The drone's battery rides on top of its plastic spray tank, and this part holds it there. Crews change packs many times a day.

Origin: the middle of the part's underside, x towards the rear.
- Battery: 240 x 160 x 74 mm, 5.6 kg, on a 3 mm foam pad. It slides in from the rear and needs a stop in front.
- Tank: four M5 threads at (±92, ±101), standing 2 mm above its top.
- Two straps, 25 x 2 mm, at x = ±55, go round the battery and underneath this part, where two grooves across the tank's top, 30 mm wide and 4 mm deep, give them room.
- Two hose manifolds, each on two M3 screws at (±38, ±98), which must be held here.
- The tank's neck rises 135 mm in front of the origin. Legs pass 140 mm to either side.

Landings reach 1 m/s. Expect pesticide drips and hosing. We make 2,000 machines a year, with one each.

The straps close round the battery and the tray together, so the tray passes both the pack's weight and any upward pull to the tank's four threaded points. Sheet of 1.5 mm is enough: a 3 g jolt upwards pulls 165 N, and half of that, 37 mm inside the screws, bends the 138 mm of sheet left beside the windows to about 59 MPa, where 5052-H32 yields at about 190. 5052-H32 bends without cracking and stands the wet; it is laser-cut, folded once and anodised.

The plate is 226 mm wide, which takes in the tank's screws and the manifolds beside the pack. At the front a lip 140 mm wide turns up to 14 mm, with a 2 mm inside radius. It stands 121 mm from the middle, so the pack has 1 mm to spare. The rear stays open for sliding.

Four slots, 30 x 4 mm, let the straps down close beside the pack. Their edges are brushed before anodising so that they don't cut the webbing.

The screw holes are 6.5 mm for M5, as threads in a moulded tank wander. The manifolds' screws go into M3 clinch nuts. Six 44 mm windows save about 37 g.

The model, in build123d:

```python
"""Battery tray. Open at the rear: the battery slides in against the lip."""

from build123d import *

CLEAR = {3: 3.4, 4: 4.5, 5: 5.5, 8: 8.4}  # clearance holes, by thread
CLINCH_HOLE = {3: 4.2, 4: 5.4, 5: 6.4}
BEND_R = 2
BATTERY_SIZE = (240, 160, 74)
TRAY_T = 1.5
TRAY_WIDE = 226
TRAY_LIP = 14
TRAY_SCREW_X, TRAY_SCREW_Y = 92, 101
TRAY_WINDOW_D, TRAY_WINDOW_STEP = 44, (62, 76)
BELT_X, BELT_WIDE, BELT_T = 55, 25, 2
MANIFOLD_Y = 98
MANIFOLD_SCREW_X = 38
TRAY_HALF = BATTERY_SIZE[0] / 2 + 1 - BEND_R  # where its lip begins to bend
TRAY_LIP_WIDE = BATTERY_SIZE[1] - 20
MANIFOLD_SCREWS = [(x, y) for y in (MANIFOLD_Y, -MANIFOLD_Y) for x in (-MANIFOLD_SCREW_X, MANIFOLD_SCREW_X)]


def tray_plan(reach):
    """The tray's outline and holes, with a tongue for the lip that goes out to reach."""
    with BuildSketch() as plan:
        RectangleRounded(2 * TRAY_HALF - 4, TRAY_WIDE, 8)
        Rectangle(reach, TRAY_LIP_WIDE, align=(Align.MAX, Align.CENTER))
        with GridLocations(2 * BELT_X, BATTERY_SIZE[1] + BELT_T, 2, 2):
            SlotCenterToCenter(BELT_WIDE + 1, BELT_T + 2, mode=Mode.SUBTRACT)
        with GridLocations(*TRAY_WINDOW_STEP, 3, 2):
            Circle(TRAY_WINDOW_D / 2, mode=Mode.SUBTRACT)
        with GridLocations(2 * TRAY_SCREW_X, 2 * TRAY_SCREW_Y, 2, 2):
            Circle(CLEAR[5] / 2 + 0.5, mode=Mode.SUBTRACT)
        with Locations(*MANIFOLD_SCREWS):
            Circle(CLINCH_HOLE[3] / 2, mode=Mode.SUBTRACT)
    return plan.sketch


# too thin to tumble: its edges and the straps' slots are broken 0.3 with a brush before it is anodised
with BuildPart() as tray:
    extrude(tray_plan(TRAY_HALF), TRAY_T)
    with BuildSketch(Plane.XZ):
        with Locations((-TRAY_HALF, TRAY_T + BEND_R)):
            Circle(BEND_R + TRAY_T)
            Circle(BEND_R, mode=Mode.SUBTRACT)
            Rectangle(TRAY_LIP, TRAY_LIP, align=(Align.MAX, Align.MAX), mode=Mode.INTERSECT)
        with Locations((-TRAY_HALF - BEND_R, TRAY_T + BEND_R)):
            Rectangle(TRAY_T, TRAY_LIP - TRAY_T - BEND_R, align=(Align.MAX, Align.MIN))
    extrude(amount=TRAY_LIP_WIDE / 2, both=True)

result = tray.part
```
